A straight hand lever works the pump of a small press in a glove box, where electrolyte may splash it; pumping takes about 35 N, but an operator may lean on either end stop with 250 N at the middle of the grip, and the lever must not stay bent. Measured outward from the pump shaft's axis, the hub's face is at 15.5 mm and has a 14.1 mm socket, 2.5 mm deep, followed by an M14 x 1.5 thread down to 22 mm depth. The grip begins at 234 mm with a 14.1 mm socket, 20 mm deep, and an M10 thread 27.5 mm long beyond it, and its middle is at 275 mm; 300 levers are needed a year.

The lean on the stops sizes this lever, since pumping asks for only a seventh of it. The worst section is the root of the M14 x 1.5 thread where it enters the hub: 250 N × 262 mm over 176 mm³ is about 370 MPa. S355 would yield there, so I use quenched and tempered 42CrMo4, turned at both ends of a 14 mm bar and chromed against splashes.

The lower thread is 17 mm long, and the lever screws in like a stud until that thread runs out. Its plain 14 mm then fills the hub's socket, and no thread shows.

At the top, the full 14 mm runs 20 mm into the grip before it steps down to an M10 stud, 25 mm long. Even if the stud's 7.7 mm neck took all the bending there, 250 N × 21 mm over 45 mm³ would be about 120 MPa. The whole lever is 283 mm long.

The part in build123d (millimetres):

```python
"""Lever. Screws into the hub like a stud, to the end of its own thread.
The origin is the centre of its lower end, 4 mm past the pump shaft's axis, and z points to the grip.
SHAFT_Z, GRIP_Z and LEVER_Z are heights above the bench with the lever upright."""

from math import copysign
from build123d import *

EDGE = 0.5  # chamfer
PITCH = {3: 0.5, 4: 0.7, 5: 0.8, 6: 1, 8: 1.25, 10: 1.5, 12: 1.75, 14: 2, 16: 2}  # ISO 261 coarse
FINE_PITCH = 1.5
RUN_OUT = {0.75: 1, 1: 1.5, 1.5: 2.5, 2: 4}  # by pitch: length of the groove in which a thread ends
UNDER_ROOT = {0.75: 0.6, 1: 0.8, 1.5: 1.15, 2: 1.5}  # by pitch: depth of that groove, and the chamfer at the tip
SHAFT_Z = 25
HUB_D = 31
LEVER_D = 14
GRIP_Z = 259
GRIP_SOCKET = 20
GRIP_M = 10
GRIP_STUD_L = 25
LEVER_SOCKET = 2.5
LEVER_THREAD_L = 17
LEVER_Z = SHAFT_Z + HUB_D / 2 - LEVER_SOCKET - LEVER_THREAD_L
LEVER_L = GRIP_Z + GRIP_SOCKET - LEVER_Z


def half_section(*corners):
    """The sketch of a turned shape, from corners (diameter, z)."""
    with BuildSketch(Plane.XZ) as sketch:
        Polygon(*[(d / 2, z) for d, z in corners], align=None)
    return sketch.sketch


def stepped(start, *steps):
    """The half section of a stepped shaft that begins at z = start; each step is (diameter, z of its end)."""
    corners, z = [(0, start)], start
    for d, end in steps:
        corners += [(d, z), (d, end)]
        z = end
    return half_section(*corners, (0, z))


def band(inner_d, outer_d, start, length):
    """The half section of a ring or groove."""
    return half_section((inner_d, start), (outer_d, start), (outer_d, start + length), (inner_d, start + length))


def groove(d, depth, start, length):
    """Cuts a groove in a shank of diameter d, or, if the depth is negative, in a bore."""
    revolve(band(d - 2 * depth, d, start, length), Axis.Z, mode=Mode.SUBTRACT)


def thread_ends(builder, m, pitch, shoulder, tip):
    """Chamfers an outside thread's tip, and cuts the groove in which it ends at its shoulder."""
    chamfer(rims(builder, (m, tip)), UNDER_ROOT[pitch])
    groove(m, UNDER_ROOT[pitch], shoulder, copysign(RUN_OUT[pitch], tip - shoulder))


def rims(builder, *circles):
    """The round edges at each (diameter, z)."""
    return [
        edge
        for edge in builder.edges().filter_by(GeomType.CIRCLE)
        if any(abs(2 * edge.radius - d) < 1e-3 and abs(edge.arc_center.Z - z) < 1e-3 for d, z in circles)
    ]


with BuildPart() as lever:
    revolve(stepped(0, (LEVER_D, LEVER_L), (GRIP_M, LEVER_L + GRIP_STUD_L)), Axis.Z)
    thread_ends(lever, GRIP_M, PITCH[GRIP_M], LEVER_L, LEVER_L + GRIP_STUD_L)
    chamfer(rims(lever, (LEVER_D, 0)), UNDER_ROOT[FINE_PITCH])
    chamfer(rims(lever, (LEVER_D, LEVER_L)), EDGE)

result = lever.part
```
